- Passes a toy's drive from crankshaft to wheel axle at 1:1. Both are steel hexagon shafts, 2.5 mm across flats, 15.1 mm apart.
- On the crankshaft, torque arrives from a loose clutch gear: bore 5.25 mm, 4 mm long, with six face dogs 0.6 mm high between radii 2.9 and 4.5 mm, with 30 degree ramps. A 10 N spring pushes it toward this part. It must turn freely while it slips, and back off 0.7 mm.
- A 4.5 mm E-clip on the crankshaft takes the spring's thrust.
- On the axle, fixed 6 mm bosses on both sides, with faces 6.9 mm apart, limit end movement.
- Torque: 30 mN m greased, up to 65 mN m dry; 83 rpm, both ways.
- Two gears per toy, 400,000 a year; one mould for both places is preferred.

One shape can serve both shafts if it carries everything that the crankshaft needs; on the axle the dogs simply idle. Acetal suits greased teeth and a sliding clutch, and moulding forms teeth, dogs and hexagon in one shot.

With 20 teeth of module 0.75 the pitch circles are 15 mm, which leaves 0.1 mm of play at the given centres. At 65 mN m a tooth carries 65 / 7.5 = 8.7 N over 3.8 mm of width, about 10 MPa at its root.

A 5.05 mm sleeve, 5.1 mm long, is the clutch gear's bearing. Six matching dogs stand round it. The hexagon bore is 2.6 mm across flats and 6.6 mm long, so the gear slides on by hand and sits square.

A 9 mm recess in the other face takes the E-clip on one shaft and the fixed boss on the other. The 6.6 mm between thrust faces leaves 0.3 mm of end play on the axle.

The part in FreeCAD (millimetres):

```python
"""Output gear. Keyed on the crankshaft, where the clutch gear turns on its sleeve, and again on the drive axle."""

import math
import FreeCAD as App
import Part
from FreeCAD import Vector

DRAFT, PIN_DRAFT = 1, 0.6
OUTPUT_GEAR = (20, 0.75)
BACKLASH = 0.06
OUTPUT_X, OUTPUT_WIDE, OUTPUT_RECESS, SLEEVE_X, SLEEVE_D = 4.8, 3.8, 9, -0.3, 5
HEX_SLIP = 2.6
CLIP_X = 6.3
DOGS, DOG_HIGH, DOG_GAP, DOG_RAMP, DOG_RADII = 6, 0.6, 0.7, 30, (2.9, 4.5)
UP = Vector(0, 0, 1)
DOWN = Vector(0, 0, -1)


def slope(angle):
    return math.tan(math.radians(angle))


def cone(at, way, length, d, draft):
    """A pin of diameter d at its start, that grows along its way by the draft."""
    return Part.makeCone(d / 2, d / 2 + length * slope(draft), length, at, way)


def polar(r, angle, z):
    return Vector(r * math.cos(math.radians(angle)), r * math.sin(math.radians(angle)), z)


def teeth(gear, x):
    """A spur gear's face with involute teeth of 20 degrees and round roots, the first along +x."""
    count, module = gear
    pitch, pressure = module * count / 2, math.radians(20)
    base, tip, root = pitch * math.cos(pressure), pitch + module, pitch - 1.25 * module
    involute = lambda a: math.tan(a) - a
    half = lambda r: math.degrees((math.pi * module / 2 - BACKLASH) / (2 * pitch) + involute(pressure) - involute(math.acos(min(base / r, 1))))
    at = lambda r, angle: polar(r, angle, x)
    foot = max(base, root + 0.6 * module)
    edges, step, flank = [], 360 / count, [foot, (foot + tip) / 2, tip]
    for turn in (k * step for k in range(count)):
        edges += [
            Part.Arc(*[at(r, turn - half(r)) for r in flank]).toShape(),
            Part.Arc(at(tip, turn - half(tip)), at(tip, turn), at(tip, turn + half(tip))).toShape(),
            Part.Arc(*[at(r, turn + half(r)) for r in flank[::-1]]).toShape(),
            Part.Arc(at(foot, turn + half(foot)), at(root, turn + step / 2), at(foot, turn + step - half(foot))).toShape(),
        ]
    return Part.Face(Part.Wire(edges))


def hexagon(flats, x0, x1):
    corner = flats / 2 / math.cos(math.radians(30))
    outline = Part.makePolygon([polar(corner, 60 * k, x0) for k in (0, 1, 2, 3, 4, 5, 0)])
    return Part.Face(outline).extrude(Vector(0, 0, x1 - x0))


def dogs(x, way, turn):
    """The clutch's face teeth. Their shallow ramps ride over each other under too much torque, greased or dry."""
    half = lambda r, high: r * slope(90 / DOGS) + (DOG_GAP / 2 - high) / slope(DOG_RAMP)
    profiles = []
    for r in DOG_RADII:
        points = [Vector(r, side * half(r, high), x + way * high) for side, high in ((-1, 0), (1, 0), (1, DOG_HIGH), (-1, DOG_HIGH))]
        profiles.append(Part.makePolygon(points + points[:1]))
    dog = Part.makeLoft(profiles, True, True)
    return [dog.rotated(Vector(0, 0, 0), UP, turn + 360 * k / DOGS) for k in range(DOGS)]


gear = teeth(OUTPUT_GEAR, OUTPUT_X).extrude(Vector(0, 0, OUTPUT_WIDE))
gear = gear.fuse([cone(Vector(0, 0, OUTPUT_X), DOWN, OUTPUT_X - SLEEVE_X, SLEEVE_D + 0.05, -PIN_DRAFT), *dogs(OUTPUT_X, -1, 0)]).removeSplitter()
gear = gear.cut([cone(Vector(0, 0, CLIP_X), UP, OUTPUT_WIDE, OUTPUT_RECESS, DRAFT), hexagon(HEX_SLIP, SLEEVE_X, CLIP_X)])

result = gear
Part.show(result)
```
